The lift of a wafer robot ends its downward travel on a urethane bumper, and something must hold that bumper off the frame's plate. We need 100 a year.
- Datum: y 0 is the plate's rear face, x 0 the middle between the lift rails, z 0 the carriage's underside when fully down (mm).
- The plate has two M4 threads, 7 mm of which can be used, at x ±6.5, z −15.
- The bumper is 12 across and 5 high with an M4 stud 5 long. Its axis is at x 0, y 21, and its top at z 0.
- When the lift is down, the drum's round floor reaches forward to y 32 and down to z −14.
- Worst load: 7.7 kg arrives at 150 mm/s with the air balance lost, so its 76 N of weight bears too. Assume that the bumper gives 1 mm.
- The screws are fitted from the rear before the drum is in place.
- Cleanroom, 18 to 28 °C.

Stopping the carriage takes ½ × 7.7 × 0.15² / 0.001 = 87 N on average, and with the weight 163 N. The bumper pushes back like a spring, from nothing up to twice the average, so the peak is 326 N. That acts 21 mm from the plate and tips the block with 326 × 21 = 6,850 N mm. The screws lie 6 mm above its lower edge, so they share 6,850 / 6 = 1,140 N, or 570 N each, which is light work for M4.

A solid block 24 mm wide, 27 mm deep and 16 mm high is enough. It is milled from 6061-T6 aluminium, tumbled and anodised. Its rear face stays 5 mm clear of the drum's floor.

The screw heads are sunk 18 mm, which leaves 9 mm under them. Screws of 16 mm then reach 7 mm into the plate; without the deep holes they would have to be 34 mm long. The two holes are 13 mm apart, and the blind thread for the bumper runs down between them.

The part in build123d (millimetres):

```python
"""Stop block. The solid's x and y are the brief's; its z 0 is the block's underside, at the brief's z -21.
PLATE_Y, BUMPER_Y, CARRIAGE_Z and STOP_AT are places in the whole robot."""

import math
from typing import NamedTuple
from build123d import *

UP = Vector(0, 0, 1)
DOWN = Vector(0, 0, -1)
RIGHT = Vector(1, 0, 0)
BACK = Vector(0, 1, 0)
ZERO = Vector(0, 0, 0)
BOTH, CUT = (-1, 1), Mode.SUBTRACT
PITCH = {2: 0.4, 3: 0.5, 4: 0.7, 5: 0.8, 8: 1.25}
CLEARANCE = {2: 2.4, 3: 3.4, 4: 4.5, 5: 5.5}
COUNTERBORE = {3: 6.5, 4: 8}
CAP, BUTTON, FLAT = "ISO4762", "ISO7380", "ISO10642"
HEAD = {CAP: {2: (3.8, 2, 1.5), 3: (5.5, 3, 2.5), 4: (7, 4, 3), 5: (8.5, 5, 4)},  # across, high, key
        BUTTON: {3: (5.7, 1.65, 2), 4: (7.6, 2.2, 2.5)},
        FLAT: {3: (6.72, 1.86, 2), 4: (8.96, 2.48, 2.5)}}
COVER_D = 220
SHEET = 1.5
DIMPLE_H = 2
PLATE_T = 12
PLATE_Y = -COVER_D / 2 + SHEET + DIMPLE_H
PLATE_BACK = PLATE_Y + PLATE_T
CARRIAGE_Z = 129
BUMPER_H = 5
BUMPER_M = 4
BUMPER_Y = -73.5
STOP_W = 24
STOP_H = 16
STOP_L = 27
STOP_SUNK = 18
STOP_SPAN = 13
STOP_SCREW_H = 6
STOP_AT = Vector(0, PLATE_BACK, CARRIAGE_Z - BUMPER_H - STOP_H)


def pair(centre, way, span):
    return [Vector(centre) + way * side * span / 2 for side in BOTH]


def recessed(thick, sunk):
    """Grip and counterbore of a screw whose head is sunk in a piece."""
    return thick - sunk, sunk


class Screws(NamedTuple):
    """Like screws. mouths: where they enter the tapped piece; way: toward the heads (None: away from the
    robot's z axis); grip: from the mouth to the head's seat; sunk: depth of the counterbore."""
    kind: str
    m: int
    length: int
    mouths: list
    way: Vector
    grip: float
    sunk: float = 0

    def axes(self, origin=ZERO):
        return [(Vector(p) - origin, Vector(*tuple(p)[:2]).normalized() if self.way is None else self.way) for p in self.mouths]

    def only(self, *which):
        return self._replace(mouths=[self.mouths[k] for k in which])


STOP_SCREWS = Screws(CAP, 4, 16, pair(STOP_AT + UP * STOP_SCREW_H, RIGHT, STOP_SPAN), BACK, *recessed(STOP_L, STOP_SUNK))


def on(point, way, x=None):
    """A place whose z points along way."""
    return Location(Plane(origin=point, x_dir=x, z_dir=way))


def about(width, middle=0):
    return middle - width / 2, middle + width / 2


def block(xs, ys, zs, mode=Mode.ADD):
    with Locations((sum(xs) / 2, sum(ys) / 2, sum(zs) / 2)):
        Box(abs(xs[1] - xs[0]), abs(ys[1] - ys[0]), abs(zs[1] - zs[0]), mode=mode)


def rod(d, length, start=ZERO, way=UP, mode=Mode.ADD):
    with Locations(on(start, way)):
        Cylinder(d / 2, length, align=(Align.CENTER, Align.CENTER, Align.MIN), mode=mode)


def bore(d, depth, start=ZERO, way=UP):
    rod(d, depth, start, way, CUT)


def cone(d0, d1, length, start, way, mode=Mode.ADD):
    with Locations(on(start, way)):
        Cone(d0 / 2, d1 / 2, length, align=(Align.CENTER, Align.CENTER, Align.MIN), mode=mode)


def drill(d, depth, start, way):
    """A blind hole that ends in the drill's point."""
    bore(d, depth, start, way)
    cone(d, 0, 0.3 * d, Vector(start) + way * depth, way, CUT)


def thread(m, reach, start, way):
    """A blind tapped hole for a screw that goes in by reach."""
    depth = math.ceil(2 * (reach + 1.5 * PITCH[m])) / 2
    bore(m, depth, start, way)
    drill(m - PITCH[m], depth + 2 * PITCH[m], start, way)


def cleared(screws, origin, beyond=0):
    """Clearance holes with their countersinks or counterbores; beyond carries them through a curved wall."""
    hole = CLEARANCE[screws.m]
    with Locations(*[on(mouth, way) for mouth, way in screws.axes(origin)]):
        bore(hole, screws.grip + 2 * beyond, DOWN * beyond)
        if screws.kind == FLAT:
            across = HEAD[FLAT][screws.m][0] + 2 * beyond
            cone(across, hole, (across - hole) / 2, UP * (screws.grip + beyond), DOWN, CUT)
        elif screws.sunk:
            bore(COUNTERBORE[screws.m], screws.sunk, UP * screws.grip)


with BuildPart() as part:
    block(about(STOP_W), (0, STOP_L), (0, STOP_H))
    cleared(STOP_SCREWS, STOP_AT)
    thread(BUMPER_M, BUMPER_H, (0, BUMPER_Y - PLATE_BACK, STOP_H), DOWN)

result = part.part
```
